- Closes a window in the top of a robot base's connector box, and carries the encoder-battery board, so that board and lid come out together.
- Datum: the window's centre. The window is 116 by 72 mm, in flat iron with about 20 mm of land all round.
- A flat rubber gasket lies between, 3 mm thick when free and 2.4 mm when squeezed.
- The board is 104 by 62 mm and hangs 12 mm under the lid on four M3 standoffs, at x = ±47 and y = ±26 mm.
- IP54 in dusty halls. Cells are changed every few years with hand tools.
- Only the board's weight and the gasket's push load it.
- 300 a year.

A flat plate does everything here, so I laser-cut it from 3 mm mild steel and paint it. No bend is needed: the gasket seals on the flat face.

At 156 by 100 mm it covers the window by 20 mm at the ends and 14 mm at the sides. That leaves room for the gasket and for four M6 screws at x = ±68 and y = ±40 mm. They lie outside the window, 10 mm from the lid's edges, and the 10 mm corner radii follow them.

Four 3.4 mm holes match the standoffs. They lie inside the sealed area, so each screw there needs a sealing washer under its head. The board has 6 mm of room at each end of the window and 5 mm at each side, and lifts out with the lid.

The part in CadQuery (millimetres):

```python
"""Battery lid."""

import cadquery as cq

SHEET = 3.04
CLEAR = {3: 3.4, 4: 4.5, 5: 5.5, 6: 6.6, 8: 9, 10: 11, 12: 13.5, 16: 17.5, 20: 22}

QUARTERS = [(1, 1), (-1, 1), (-1, -1), (1, -1)]
LID_SCREWS = [(68 * a, 40 * b) for a, b in QUARTERS]
BOARD_HOLES = [(47 * a, 26 * b) for a, b in QUARTERS]

result = (
    cq.Workplane("XY")
    .box(156, 100, SHEET, centered=(True, True, False))
    .edges("|Z")
    .fillet(10)
    .cut(cq.Workplane("XY").pushPoints(LID_SCREWS).circle(CLEAR[6] / 2).extrude(SHEET))
    .cut(cq.Workplane("XY").pushPoints(BOARD_HOLES).circle(CLEAR[3] / 2).extrude(SHEET))
)
```
